A collar at the end of a robot's wrist: it clamps the last gear unit into the cast housing and closes the gap round the turning tool flange.

Datum: the gear unit's shoulder, z outward.

- Shoulder 55 mm across; above it a nose, 42.5 mm across, rises to z = 9. Six M3 clearance holes on a 49 mm circle, the first at 30° from x, lead to threads in the housing.
- Housing: 55 mm bore, end face at z = 10.5, outside 63 mm. A 1 mm rubber gasket on that face must close to 0.8 mm.
- Tool flange: 40 mm across, turning, from z = 9.5 to 20. Its tool face must stand clear.
- A 3 mm gauge pin enters from −x at z = 14 and must reach the flange.
- Tilting moment up to 27 N m.
- Clean-room use; 800 a year.

The ring has to press on the gear's shoulder, not on the rubber. So a sleeve, 54.9 mm across, goes down the housing bore and seats on metal at z = 0. Its flange starts at z = 11.3, which sets the gasket to 0.8 mm however hard the screws are pulled.

The bore is 43 mm round the gear's nose and 41 mm round the tool flange, a gap of 0.5 mm all round. The six M3 screws run inside the sleeve's wall, with about 1.3 mm of metal on either side of each hole. Their heads are sunk 3 mm. A moment of 27 N m gives 2 × 27 / (6 × 0.0245) = 367 N on the worst screw, which is little.

The flange is 63 mm across, flush with the housing, and ends at z = 17, so the tool face stands 3 mm proud. The gauge hole passes midway between two screws. 6061-T6 is turned, drilled and painted, with the sleeve, the bore and all holes masked: the sleeve has only 0.05 mm of play all round, which a coat of paint would fill.

CAD program (FreeCAD, mm):

```python
"""Wrist ring. z counts from the wrist's centre, so the gear unit's shoulder, the brief's datum, is at z = 60."""

import math
import FreeCAD as App
import Part
from FreeCAD import Vector

LEAD = 0.5
GASKET_GAP = 0.8
CLEAR = {3: 3.4, 4: 4.5, 5: 5.5, 6: 6.6, 8: 9}
COUNTERBORE = {3: 6, 4: 8, 5: 10, 6: 11, 8: 14}
UP, DOWN, BACK = Vector(0, 0, 1), Vector(0, 0, -1), Vector(1, 0, 0)

# A strain wave unit
SIZE_14 = {"d": 55, "step": 12, "pcd": 49, "count": 6, "screw": 3}
MASTER_PIN = 3  # diameter of the gauge pin, which goes through the ring into the tool flange when the flange stands at 0 degrees
J6_MASTER_Z = 74
BARREL_R = 31.5
BARREL_TOP = 70.5
J6_OUTPUT_Z = 72
RING_SUNK = 3

START = J6_OUTPUT_Z - SIZE_14["step"]
TOP = 77
SPIGOT_R = (SIZE_14["d"] - 0.1) / 2
SHOULDER = BARREL_TOP + GASKET_GAP
BORE_R, BORE_END = 43 / 2, 69.5
MOUTH_R = 41 / 2


def polar(r, degrees):
    return r * math.cos(math.radians(degrees)), r * math.sin(math.radians(degrees))


def ring(pcd, count, z=0):
    """A bolt circle that starts half a pitch from x."""
    return [Vector(*polar(pcd / 2, (k + 0.5) * 360 / count), z) for k in range(count)]


# (r, z) corners, with a lead-in on every edge that stands out
outside = [
    (SPIGOT_R - LEAD, START),
    (SPIGOT_R, START + LEAD),
    (SPIGOT_R, SHOULDER),
    (BARREL_R - LEAD, SHOULDER),
    (BARREL_R, SHOULDER + LEAD),
    (BARREL_R, TOP - LEAD),
    (BARREL_R - LEAD, TOP),
]
bore = [
    (BORE_R + LEAD, START),
    (BORE_R, START + LEAD),
    (BORE_R, BORE_END),
    (MOUTH_R + 0.3, BORE_END),
    (MOUTH_R, BORE_END + 0.3),
    (MOUTH_R, TOP - LEAD),
    (MOUTH_R + LEAD, TOP),
]
points = [Vector(r, 0, z) for r, z in outside + bore[::-1]]
section = Part.Face(Part.makePolygon(points + points[:1]))
collar = section.revolve(Vector(0, 0, 0), UP, 360)

cuts = []
clear = CLEAR[SIZE_14["screw"]]
head = COUNTERBORE[SIZE_14["screw"]]
for p in ring(SIZE_14["pcd"], SIZE_14["count"], TOP):
    cuts.append(Part.makeCylinder(clear / 2, TOP - START + 0.5, p, DOWN))
    cuts.append(Part.makeCylinder(head / 2, RING_SUNK, p, DOWN))
cuts.append(Part.makeCylinder(MASTER_PIN / 2, 11.5 + 0.5, Vector(-BARREL_R, 0, J6_MASTER_Z), BACK))

for tool in cuts:
    collar = collar.cut(tool)

result = collar.removeSplitter()
Part.show(result)
```
